- Fixed to a carriage's side, it blocks the light beams of three slot sensors as the carriage passes at up to 5 m/s.
- Datum: the carriage's middle and side face; heights from the module's base.
- Carriage: two M3 threads, ±4.5 from the middle, height 75. The side face starts at height 65.
- Sensors: slots 5 wide, centred 10 out from the side face, open upward from 56.5 to 65.5. Nothing else beside the module is higher than 56.5 there.
- Home beam: 4.5 toward the drive when the carriage is home; it must be blocked then.
- Limit beams: 26.5 before the home position and 20 past the far end of the 700 stroke. Buffers are met at 25 and 18 overtravel. Each limit must trip at least 5 earlier, but not within the stroke.
- 200 a year.

How wide must it be? The far limit decides. It has to trip by 13 mm of overtravel with its beam 20 mm out, so the flag must reach 7 mm from the middle. I make it 14 mm wide. The near limit then trips at 19.5 mm, 5.5 before its buffer, and the home beam is covered with 2.5 mm to spare.

The shape is a Z of 1.21 mm sheet: flat on the carriage, out at height 69, and down into the slots. That leaves 1.9 mm on each side in a slot. The tip, at height 58, dips 7.5 mm into it and clears its floor by 1.5. The step passes 2.9 mm above the sensors.

It is laser-cut from S355 and bent twice with a 1.2 mm inside radius. Only 0.9 mm is left between each 3.2 mm hole and the edge, so the holes are drilled in a jig after bending. Zinc plating finishes it.

The model, in build123d:

```python
"""Sensor flag. A Z of sheet, from the table's side at y = 0 down into the sensors' gap."""

import math
from dataclasses import dataclass
from build123d import *

WIDTH = 65
HALF = WIDTH / 2
TABLE_W = 64
SIDE_GROOVE_Z = 75
TRACK_W = 19
TRACK_Y = -HALF - TRACK_W / 2
FLAG_W, FLAG_T, FLAG_R, FLAG_TOP, FLAG_STEP, FLAG_TIP, FLAG_HOLES = 14, 1.21, 1.2, 78.5, 69, 58, 9
FLAG_REACH = -TRACK_Y - TABLE_W / 2
THREAD_PITCH = {3: 0.5, 4: 0.7, 5: 0.8}
DRILL_POINT = 140


@dataclass
class Holes:
    """Like holes: their mouths, the way they go in, and their sizes."""

    at: list
    way: tuple
    d: float
    depth: float
    through: bool = False
    thread: float = 0  # length of thread; d is then its size
    reamed: float = 0  # length reamed to d
    counterbore: tuple = ()  # diameter, depth
    countersink: float = 0

    @property
    def drill(self):
        return round(self.d - THREAD_PITCH[self.d] if self.thread else self.d - 0.2 if self.reamed else self.d, 1)


NY = (0, -1, 0)
SIDES = (-1, 1)
FLAG_SCREWS = Holes([(s * FLAG_HOLES / 2, 0, SIDE_GROOVE_Z) for s in SIDES], NY, 3.2, FLAG_T, through=True)


def drill(*groups):
    """Cuts holes in the piece being built."""
    for h in groups:
        sunk = h.counterbore[1] if h.counterbore else 0
        with Locations(*[Plane(at, z_dir=h.way).location for at in h.at]):
            if h.counterbore:
                rod(*h.counterbore, mode=Mode.SUBTRACT)
            if h.d:
                rod(h.drill, h.depth, mode=Mode.SUBTRACT)
            if h.thread or h.reamed:
                rod(h.d, h.thread or h.reamed, mode=Mode.SUBTRACT)
            if h.countersink:
                with Locations((0, 0, sunk)):
                    Cone(h.countersink / 2, h.d / 2, (h.countersink - h.d) / 2, align=STANDING, mode=Mode.SUBTRACT)
            if h.d and not h.through:
                with Locations((0, 0, h.depth)):
                    Cone(h.drill / 2, 0, h.drill / 2 / math.tan(math.radians(DRILL_POINT / 2)), align=STANDING, mode=Mode.SUBTRACT)


STANDING = (Align.CENTER, Align.CENTER, Align.MIN)


def rod(d, length, z=0, mode=Mode.ADD):
    """A cylinder that stands on height z."""
    with Locations((0, 0, z)):
        Cylinder(d / 2, length, align=STANDING, mode=mode)


with BuildPart() as flag:
    with BuildSketch(Plane.YZ):
        with BuildLine():
            FilletPolyline((-FLAG_T / 2, FLAG_TOP), (-FLAG_T / 2, FLAG_STEP), (-FLAG_REACH, FLAG_STEP), (-FLAG_REACH, FLAG_TIP), radius=FLAG_R + FLAG_T / 2)
        trace(line_width=FLAG_T)
    extrude(amount=FLAG_W / 2, both=True)
    drill(FLAG_SCREWS)

result = flag.part
```
